- Carries pack, trim weights and controller in the nose of a small UAV, and guides the removable nose shell home.
- Datum: x aft from the aircraft's tip, y from the centreline, z from the belly.
- Nose shell inside: floor z = 1; 43 mm wide with its roof at z = 19 to x = 168, growing to 48 mm and z = 24 at x = 214. The roof is arched: over y = ±19.2 it is at z = 11.4 to x = 168, and rises to z = 24 at x = 214. At x = 4.6 it is 23 mm wide. It slides off forwards.
- The fuselage takes the tray between x = 220 and its stops at x = 229, 48 mm wide inside.
- Pack: 130 × 30 × 12.4 mm, 106 g, front at x = 21, held by a 10 mm strap running lengthwise.
- Two 5 g weights, 19 × 11.5 × 3 mm, as far forward as possible.
- Board: 50 × 35 mm, centre x = 203, underside z = 6.6, four 2.2 mm tapping screws 44 × 29 mm apart.
- Two leaf catches, 1.6 mm thick, hold the shell at x = 216.5, z = 12.4. Their roots, 8 mm high, end 22 mm ahead of that, slanted 10° inward.
- A 15 g stop pushes the pack with 16 N.
- 200 a year.

The pack must not slide, since its place sets the aircraft's balance. Two end stops, 2 mm thick and 131 mm apart, take the 16 N; the strap passes under them through a slot in the floor and only holds the pack down.

The tray is printed flat in PETG, with everything standing up from a 1.2 mm floor. With the shell off it sticks out more than 200 mm from its glued end, so ribs 1.3 mm thick run along both edges. They rise toward the rear, where the bending is greatest and the shell's roof allows it.

Cheeks fill the width to y = ±23.85 from x = 213, and lead the shell on with 0.15 mm a side. Slotted bosses take the catches' roots. The board stands on 5.4 mm posts with 1.7 mm pilot holes. The tip narrows to follow the dome, and carries the weights from x = 5.6.

The model, in build123d:

```python
"""Equipment tray. Carries trim weights, battery and controller, and guides the nose onto the centre fuselage."""

from build123d import *

CUT = Mode.SUBTRACT
SIDES = (-1, 1)  # left, right
UP = (0, 0, 1)
DOWN = (0, 0, -1)
WALL = 1.0  # fuselage skin
FIT = 0.15  # a side, in glued and slid joints
GAP = 0.3  # beyond the strap, at each end of its slot
PILOT = 1.7  # for 2.2 tapping screws
BOX = (25, 0, 25, 5, 3.5, 3.5)
HALF, TOP = BOX[0], BOX[2]
NOSE_END = 220
NOSE_PIN_X = 216.5
NOSE_PIN_Z = 12.4
CATCH_L = 22
CATCH_ROOT = 5
CATCH_T = 1.6
CATCH_SLANT = 10
CATCH_ROOT_W = 8
CATCH_PRELOAD = 0.3
CATCH = {side: Pos(NOSE_PIN_X, side * (HALF - WALL + CATCH_PRELOAD), NOSE_PIN_Z) * Rot(0, 0, side * CATCH_SLANT) * Rot(-side * 90, 0, 0) for side in SIDES}
TRAY_T = 1.2
TRAY_X, TRAY_END, TRAY_Z, TRAY_HALF, TRAY_TIP_HALF = 5.4, 229, 1.2, 19.2, 10.4
TRAY_RIB_Y, TRAY_RIB_LOW = 17.9, 9
TRAY_RIB = ((160, TRAY_RIB_LOW), (168, 10.6), (176, 11.8), (184, 13.8), (200, 19.6), (214, 23.8), (NOSE_END - 0.5, 23.8))  # x, top: under the nose's roof
CHEEK_X, CHEEK_Y, CHEEK_LOW, CHEEK_TOP = 213, HALF - WALL - FIT, 5.8, 20.5
BATTERY_X = 21
BATTERY_L = 130
BATTERY_Z = TRAY_Z + TRAY_T
STOP_T, STOP_TOP, STOP_PLAY = 2, 6.4, 0.5
BED_FRONT, BED_BACK = BATTERY_X - STOP_PLAY - STOP_T, BATTERY_X + BATTERY_L + STOP_PLAY + STOP_T
STRAP_W = 10
STRAP_T = 1.2
BOARD_X = 203
BOARD_Z = 6.6
BOARD_HOLES = [(x, y) for x in (-22, 22) for y in (-14.5, 14.5)]


def block(x0, x1, y0, y1, z0, z1, mode=Mode.ADD):
    with Locations(((x0 + x1) / 2, (y0 + y1) / 2, (z0 + z1) / 2)):
        Box(abs(x1 - x0), abs(y1 - y0), abs(z1 - z0), mode=mode)


def peg(start, way, d, length, mode=Mode.ADD):
    with Locations(Plane(start, z_dir=way)):
        Cylinder(d / 2, length, align=(Align.CENTER, Align.CENTER, Align.MIN), mode=mode)


def bore(start, way, d, length, lead=0.0):
    """A hole from start, with a lead-in at its mouth."""
    peg(start, way, d, length, CUT)
    if lead:
        with Locations(Plane(start, z_dir=way)):
            Cone(d / 2 + lead, d / 2, lead, align=(Align.CENTER, Align.CENTER, Align.MIN), mode=CUT)


def outline(plane, points):
    with BuildSketch(plane) as sketch:
        with BuildLine():
            Polyline(*points, close=True)
        make_face()
    return sketch.sketch


def along_x(shape, length, mode=Mode.ADD):
    extrude(shape, amount=length, dir=(1, 0, 0), mode=mode)


def along_y(shape, length, mode=Mode.ADD):
    extrude(shape, amount=length, dir=(0, 1, 0), mode=mode)


def at_x(x):
    return Plane.YZ.offset(x)


def at_y(y):
    return Plane.XZ.offset(-y)


def spot(place, x=0.0, y=0.0, z=0.0):
    return (place * Pos(x, y, z)).position


def catch_plan(side, x0, x1, z0, z1, level):
    """A rectangle that lies along a nose catch, seen from above."""
    corners = [spot(CATCH[side], x, 0, z) for x, z in ((x0, z0), (x1, z0), (x1, z1), (x0, z1))]
    return outline(Plane.XY.offset(level), [(corner.X, corner.Y) for corner in corners])


edge = [(TRAY_X, TRAY_TIP_HALF), (BED_FRONT, TRAY_HALF), (TRAY_END, TRAY_HALF)]
rib = [(BED_FRONT, TRAY_Z), (BED_FRONT, TRAY_RIB_LOW), *TRAY_RIB, (NOSE_END - 0.5, CHEEK_TOP), (TRAY_END, CHEEK_TOP), (TRAY_END, TRAY_Z)]
with BuildPart() as tray:
    extrude(outline(Plane.XY.offset(TRAY_Z), edge + [(x, -y) for x, y in reversed(edge)]), amount=TRAY_T, dir=UP)
    for x, length in ((168, 18), (BOARD_X, 34)):
        with BuildSketch():
            with Locations((x, 0)):
                RectangleRounded(length, 19, 3)
        extrude(amount=5, mode=CUT)
    for x in (BED_FRONT, BED_BACK - STOP_T):
        block(x, x + STOP_T, -TRAY_HALF, TRAY_HALF, TRAY_Z, STOP_TOP)  # the pack's end stops
    block(BED_FRONT - STRAP_T - GAP, BED_BACK + STRAP_T + GAP, -STRAP_W / 2 - 0.5, STRAP_W / 2 + 0.5, 0, BATTERY_Z, CUT)  # the strap's way under them
    for side in SIDES:
        along_y(outline(at_y(side * TRAY_RIB_Y), rib), side * (TRAY_HALF - TRAY_RIB_Y))
        for x, top in ((CHEEK_X, CHEEK_LOW), (NOSE_END, CHEEK_TOP)):
            cheek = [(TRAY_RIB_Y, TRAY_Z), (CHEEK_Y - 4, TRAY_Z), (CHEEK_Y, TRAY_Z + 4), (CHEEK_Y, top), (TRAY_RIB_Y, top)]
            along_x(outline(at_x(x), [(side * y, z) for y, z in cheek]), TRAY_END - x)
        lead = [(CHEEK_X, side * (CHEEK_Y - 1)), (CHEEK_X + 1.2, side * CHEEK_Y), (CHEEK_X + 1.2, side * HALF), (CHEEK_X, side * HALF)]
        extrude(outline(Plane.XY, lead), amount=TOP, dir=UP, mode=CUT)
        # a boss with a slot for the catch's root
        front, back = (spot(CATCH[side], x).X for x in (-CATCH_L - 1.4, CATCH_ROOT - CATCH_L))
        boss = [(TRAY_RIB_Y, TRAY_Z), (TRAY_HALF, TRAY_Z), (TRAY_HALF + 3.2, TRAY_Z + 3.2), (TRAY_HALF + 3.2, NOSE_PIN_Z + 1.6), (TRAY_RIB_Y, NOSE_PIN_Z + 1.6)]
        along_x(outline(at_x(front), [(side * y, z) for y, z in boss]), back - front)
        extrude(catch_plan(side, -CATCH_L - 3, CATCH_ROOT - CATCH_L + 1, 1.1, 4, 0), amount=TOP, dir=UP, mode=CUT)
        extrude(catch_plan(side, -CATCH_L, CATCH_ROOT - CATCH_L + 1, -CATCH_T - 0.1, 0.1, NOSE_PIN_Z - CATCH_ROOT_W / 2), amount=TOP, dir=UP, mode=CUT)
    for x, y in BOARD_HOLES:
        peg((BOARD_X + x, y, TRAY_Z), UP, 5.4, BOARD_Z - TRAY_Z)
        bore((BOARD_X + x, y, BOARD_Z), DOWN, PILOT, BOARD_Z)

result = tray.part
```
